A fast picking robot lifts cartons of up to 3 kg with four suction cups. This part joins the cups to the robot's stem.

Interfaces, from the stem's axis:
- Cups, 50 mm across, at x ±70, y ±85. Each has a G1/8 thread (9.73 mm) that stands 7.5 mm up from the cup's seat. A 16 mm hexagon nut clamps it from above and needs at least 4 mm of that thread.
- Stem foot: a flat flange, 54 mm across, with four M5 threads on a 42 mm circle at 45° to x. The screws come from below.

Requirements:
- Carry 150 N, shared by the cups, in the worst lift.
- Stay within the smallest carton, 220 x 250 mm.
- Every gram is accelerated at 25 m/s², so keep it light.
- Wiped down; 100 a year.

A flat plate does this with one cut. It is laser cut from 3 mm 5052-H32 and weighs 190 × 220 × 3 × 2.68/10⁶ = 0.34 kg; the same plate in steel would weigh 1 kg, a third of the carton.

The thickness is bounded from above by the cups: 7.5 - 3 leaves 4.5 mm of thread for the nut. It is also enough for the load. A lift pulls the plate away from the foot, so it hangs from the screws: two cups pull 75 N at 85 - 15 = 70 mm from the nearer pair. Counting only the foot's 54 mm of width, less two holes of 5.5 mm, that gives 75 × 70/(43 × 3²/6) = 81 MPa. 5052-H32 yields at 160 MPa or more, about twice that.

The outline, 190 x 220 mm with corners of 12 mm radius, ends flush with the cups' outer edges, so nothing sticks out beyond what the carton needs. The cups' holes are 10 mm and the screws' 5.5, both plain clearance holes.

The part in CadQuery (millimetres):

```python
"""Tool plate."""

import cadquery as cq

CLEAR = {3: 3.4, 4: 4.5, 5: 5.5, 6: 6.6, 16: 17.5}
STEM_FOOT_PCD = 42
TOOL_PLATE = (190, 220, 3)
CUP_PITCH = (140, 170)

result = (
    cq.Workplane("XY")
    .box(*TOOL_PLATE, centered=(True, True, False))
    .edges("|Z")
    .fillet(12)
    .cut(
        cq.Workplane("XY")
        .rarray(*CUP_PITCH, 2, 2)
        .circle(5)
        .extrude(TOOL_PLATE[2])
    )
    .cut(
        cq.Workplane("XY")
        .polarArray(STEM_FOOT_PCD / 2, 45, 360, 4)
        .circle(CLEAR[5] / 2)
        .extrude(TOOL_PLATE[2])
    )
)
```
